- Carries the lower sprocket of a lifting chain inside a sheet-steel mast.
- Datum: the mast's outer face; distances run inward.
- Mast wall: 0 to 3 mm, with an upright slot 12.4 mm wide along which the stud is moved to tension the chain.
- Outside: a sliding block 20 mm thick, bore 12.5 mm. An M12 nut fits behind it.
- Sprocket: runs on a 6202 bearing (15 × 35 × 11 mm), whose middle must lie at 30 mm. The bearing has to slide on by hand and come off again.
- Load: 980 N in each of two chain strands, so 1,960 N across the stud at 30 mm.
- Indoor dust; 300 a year.

Everything here is round and in line, so the stud is turned from free-cutting 11SMnPb30 and zinc-plated.

An M12 end passes through slot and block. A 25 mm collar seats inside the mast and bridges the slot. The load tries to tip it with 1,960 × 27 = 53 N m. The collar rests on the wall only beside the slot, up to 10 mm above and below the middle, so that needs 53 / 0.010 = 5.3 kN of clamping, which an M12 nut gives easily. The collar's root sees 34 MPa.

A 20 mm step touches only the bearing's inner ring and sets it at 24.5 to 35.5 mm. The seat is turned to 14.96 mm, so the ring still slides on after plating. A circlip in a groove of 14.3 mm keeps it there, and the chamfered end helps to open the clip.

CAD program (build123d, mm):

```python
"""Return stud. Seat for a 6202 bearing, groove for a DIN 471 circlip."""

from build123d import *

SLIP = 0.04  # how much smaller than a bearing's bore a zinc-plated shaft is turned, for the inner ring to slide on
CIRCLIPS = {12: 11.5, 15: 14.3}  # DIN 471 grooves
MAST_X0 = -20
MAST_T = 3
CHAIN_X = 10


def outline(*corners):
    """A face through corners (x, y) or (x, y, corner radius)."""
    points = [Vector(c[0], c[1]) for c in corners]
    if sum(a.cross(b).Z for a, b in zip(points, points[1:] + points[:1])) < 0:
        points, corners = points[::-1], corners[::-1]
    face = Face(Wire.make_polygon(points))
    for point, corner in zip(points, corners):
        if len(corner) > 2 and corner[2]:
            face = face.fillet_2d(corner[2], [face.vertices().sort_by_distance(point)[0]])
    return face


def turned(*corners, mode=Mode.ADD):
    """Revolves a half section about z; corners are (diameter, z) or (diameter, z, chamfer)."""
    points, section = [Vector(c[0] / 2, c[1]) for c in corners], []
    for k, (p, c) in enumerate(zip(points, corners)):
        section += [p + (q - p).normalized() * c[2] for q in (points[k - 1], points[(k + 1) % len(points)])] if len(c) > 2 else [p]
    revolve(Plane.XZ.location * outline(*[(p.X, p.Y) for p in section]), Axis.Z, mode=mode)


def circlip_end(d, z):
    """A shaft's end from the groove at z, with a lead-in that opens the circlip."""
    groove, seat = CIRCLIPS[d], d - SLIP
    return [(seat, z), (groove, z), (groove, z + 1.1), (seat, z + 1.1), (seat, z + 3.5, 0.8), (0, z + 3.5)]


CHAIN_PLANE = CHAIN_X - MAST_X0

z = CHAIN_PLANE - 5.5
with BuildPart() as part:
    turned((0, -36), (12, -36, 1.2), (12, MAST_T), (25, MAST_T, 0.5), (25, z - 4, 0.5), (20, z - 4), (20, z), (15 - SLIP, z), *circlip_end(15, z + 11))

result = part.part
```
